Design the gear that turns the outermost of three nested shafts in a robot's forearm. Distances run forward from its rear face. A pinion with module 2 and 24 teeth, 96 mm off axis, drives it over the first 20 mm with up to 138 Nm at 1,320 rpm. A 6917 bearing (85 x 120 x 18) carries it from 46 to 64, and an 85 x 110 x 12 lip seal follows to 76; the gear enters that seal from behind. At 84 begins a tube sleeve with a splined bore, Ø70, module 2, 35 teeth. The next shaft, Ø55, runs inside in a 6911 bearing (55 x 80 x 13) that starts at the rear face, with a 55 x 72 x 8 seal in front of it. The housing round the teeth widens from Ø181 at the rear face to Ø185 at their front. 600 a year.

The two centres fix 72 teeth. I make gear and hollow journal in one piece, because a separate hub would need room that the nested shafts don't leave.

The material is 16MnCr5, turned and hobbed. Teeth and seal land are case-hardened, and the land and the bearing seats are ground. The flanks stay as hobbed.

From the rear, the bore steps from 80 for the inner bearing to 72 for its seal, then to 58, which clears the Ø55 shaft by 1.5 mm all round. Outside, a Ø95 shoulder backs the 6917. Its Ø85 journal runs on as the seal's land and ends in a 6 mm taper, which lifts the lip as the gear goes in.

The splines are 25 long. A 22 mm neck behind them, Ø64.8, lets the hob run out without touching the land. The neck is the thinnest place, with a 3.4 mm wall, yet 138 Nm gives only 7 MPa there.

CAD program (build123d, mm):

```python
"""J4 gear. z points forward along the shaft, and the gear's rear face is at z = -76."""

import math
from collections import namedtuple
from build123d import *

FOREARM = 1705
BREAK = 0.5  # on turned edges
SHARP_BELOW = 23  # smaller bores are drilled to size, and their edges only deburred
BACKLASH = 0.04  # off a spur gear's tooth, over its module
SPLINE_BACKLASH = 0.04
X, Y, Z = Vector(1, 0, 0), Vector(0, 1, 0), Vector(0, 0, 1)
SIDES = (-1, 1)  # the two flanks of a tooth space
CUT = Mode.SUBTRACT
Teeth = namedtuple("Teeth", "module count low high")


def polar(r, angle):
    return r * math.cos(math.radians(angle)), r * math.sin(math.radians(angle))


def facing(at, way, x_dir=None, turn=0):
    """The place of a piece whose own z points along way."""
    return Location(Plane(at, x_dir or (Y if abs(way.X) > 0.5 else X), way)) * Rot(0, 0, turn)


def outline(points, plane=Plane.XY):
    """A sketch through corners (u, v) or (u, v, radius)."""
    with BuildSketch(plane) as sketch:
        Polygon(*[p[:2] for p in points], align=None)
        for u, v, radius in (p for p in points if len(p) > 2):
            fillet(sketch.vertices().sort_by_distance((u, v))[0], radius)
    return sketch.sketch


def oblong(u0, u1, v0, v1, *radius):
    return [(u0, v0, *radius), (u1, v0, *radius), (u1, v1, *radius), (u0, v1, *radius)]


def revolved(profile, way=Z, at=(0, 0, 0), mode=Mode.ADD):
    """Revolves corners (diameter, height) or (diameter, height, radius) about the line through at."""
    plane = Plane(facing(at, way))
    section = outline([(d / 2, *rest) for d, *rest in profile], Plane(plane.origin, plane.x_dir, -plane.y_dir))
    return revolve(section, Axis(at, way), mode=mode)


def stepped(outer, inner=(), edge=BREAK):
    """The section of a turned piece. outer, inner: height, diameter, height, ... from below; outside corners are broken."""
    def corners(run):
        return [(run[k], run[k + j]) for k in range(1, len(run), 2) for j in (-1, 1)]
    bore = corners(inner or (outer[0], 0, outer[-1]))
    points = corners(outer) + bore[::-1]
    points = [p for p in points if points.count(p) == 1]
    section = []
    for a, b, c in zip(points[-1:] + points, points, points[1:] + points[:1]):
        back, on = Vector((a[0] - b[0]) / 2, a[1] - b[1]), Vector((c[0] - b[0]) / 2, c[1] - b[1])
        if (b not in bore or b[0] >= SHARP_BELOW) and on.cross(back).Z > 0 and min(back.length, on.length) > 2 * edge:
            section += [(round(b[0] + 2 * edge * w.X, 3), round(b[1] + edge * w.Y, 3)) for w in (back.normalized(), on.normalized())]
        else:
            section.append(b)
    return section


def led_in(section, land, end, under, long):
    """A seal's land whose end tapers at about 20 degrees, to so far under its diameter that it lifts the lip."""
    first = next(k for k, (d, z) in enumerate(section) if d == land and z > end - long)
    return list(dict.fromkeys([*section[:first], (land, end - long), (round(land - under, 2), end), *section[first + 2:]]))


def flank(module, count, backlash):
    """One side of a 20 degree involute tooth space, from root to tip: radius and angle from the space's middle."""
    pitch, press = module * count / 2, math.radians(20)
    base, root, tip = pitch * math.cos(press), pitch - 1.25 * module, pitch + module
    def angle(r):
        at = math.acos(min(base / r, 1))
        return math.degrees((math.pi * module / 2 + backlash) / (2 * pitch) + math.tan(at) - at - math.tan(press) + press)
    return [(r, angle(r)) for r in (root + (tip - root) * k / 6 for k in range(7))]


def hob(teeth, backlash=None):
    side, pitch = flank(teeth.module, teeth.count, backlash or BACKLASH * teeth.module), 360 / teeth.count
    outside = side[-1][0] + 1
    with BuildSketch(Plane.XY.offset(teeth.low - 1)) as space:
        with BuildLine():
            left, right = ([polar(r, pitch / 2 + s * a) for r, a in side] for s in SIDES)
            Spline(*left)
            Spline(*right)
            Line(left[0], right[0])
            Polyline(left[-1], polar(outside, pitch / 2 - side[-1][1]), polar(outside, pitch / 2 + side[-1][1]), right[-1])
        make_face()
    cutter = extrude(space.sketch, teeth.high - teeth.low + 2, dir=Z, mode=Mode.PRIVATE)
    with PolarLocations(0, teeth.count):
        add(cutter, mode=CUT)


def tip(teeth):
    return teeth.module * (teeth.count + 2)


def root(teeth):
    return teeth.module * (teeth.count - 2.5)


def neck(splines, run_out):
    """The groove for the hob's run-out, above a shaft's splines or, if negative, below them: its diameter and its two ends."""
    end = splines.high if run_out > 0 else splines.low
    return round(root(splines) - 0.2, 1), *sorted((end, end + run_out))


def cut_splines(*ends):
    """20 degree involute splines that centre on their flanks; ends: the teeth, and their run-out."""
    for splines, run_out in ends:
        d, low, high = neck(splines, run_out)
        revolved(oblong(d, tip(splines) + 8, low, high), mode=CUT)
        hob(splines, SPLINE_BACKLASH)


Bearing = namedtuple("Bearing", "bore outside wide")
BEARINGS = {"6003": Bearing(17, 35, 10), "6004": Bearing(20, 42, 12), "6030": Bearing(150, 225, 35), "6205": Bearing(25, 52, 15),
            "6706": Bearing(30, 37, 4), "6804": Bearing(20, 32, 7), "6810": Bearing(50, 65, 7), "6816": Bearing(80, 100, 10), "6826": Bearing(130, 165, 18), "6906": Bearing(30, 47, 9),
            "6911": Bearing(55, 80, 13), "6917": Bearing(85, 120, 18), "7009": Bearing(45, 75, 16), "32010": Bearing(50, 80, 20), "32014": Bearing(70, 110, 25)}


def journal(name):
    """A shaft that an inner ring is pressed on, k5."""
    return round(BEARINGS[name].bore + 0.01, 2)


def housing(name):
    """A bore that an outer ring is pressed into: M7, or P7 for the cup of a taper bearing."""
    return round(BEARINGS[name].outside - (0.04 if name.startswith("32") else 0.01), 2)


ELBOW_FACE = -20
J4_WHEEL = Teeth(2, 72, -76, -56)
FOREARM_END = 1367
J5_SHAFT_SEAL = (55, 72, 8)
SHAFT_BEARING = ELBOW_FACE - 10
Shaft = namedtuple("Shaft", "d bore sleeve sleeve_long module start end")
J4_TUBE, J5_TUBE, J6_TUBE = SHAFTS = Shaft(80, 70, 80, 75, 2, 8, FOREARM_END - 82), Shaft(51, 40, 49.5, 70, 1, -49, FOREARM - 155), Shaft(31, 22, 29.5, 60, 1, -3, FOREARM - 212)


def tube_splines(shaft, low=0, high=0):
    return Teeth(shaft.module, shaft.bore // shaft.module, low, high)


GEAR_NECKS, GEAR_SPLINES_LONG = (22, 18, 14), 25  # the hob stays clear of the seals' lands
J4_SPLINES, J5_SPLINES, J6_SPLINES = GEAR_SPLINES = [tube_splines(t, t.start + n, t.start + n + GEAR_SPLINES_LONG) for t, n in zip(SHAFTS, GEAR_NECKS)]
J4_GEAR_END, J5_GEAR_END, J6_GEAR_END = ((splines, -n) for splines, n in zip(GEAR_SPLINES, GEAR_NECKS))


def gear_section(teeth, shoulder, bearing, seat, land, lead_in, nose, inside, tail=None):
    """land: where the journal ends, which carries a bearing and then a seal, and is hardened with the teeth; nose: the run beyond it."""
    section = stepped((*(tail or (teeth.low,)), tip(teeth), teeth.high, shoulder, seat, journal(bearing), land, *nose), inside and (*inside, nose[-1]))
    return led_in(section, journal(bearing), land, *lead_in)


J5_SEAL_LOW = J4_WHEEL.low + BEARINGS["6911"].wide
J4_GEAR = gear_section(J4_WHEEL, 95, "6917", SHAFT_BEARING, J4_TUBE.start, (4.5, 6), (tip(J4_SPLINES), J4_SPLINES.high),
                       (J4_WHEEL.low, housing("6911"), J5_SEAL_LOW, J5_SHAFT_SEAL[1], J5_SEAL_LOW + J5_SHAFT_SEAL[2], 58))


def make_gear(section, teeth, *splines):
    with BuildPart() as gear:
        revolved(section)
        hob(teeth)
        cut_splines(*splines)
    return gear.part


result = make_gear(J4_GEAR, J4_WHEEL, J4_GEAR_END)
```
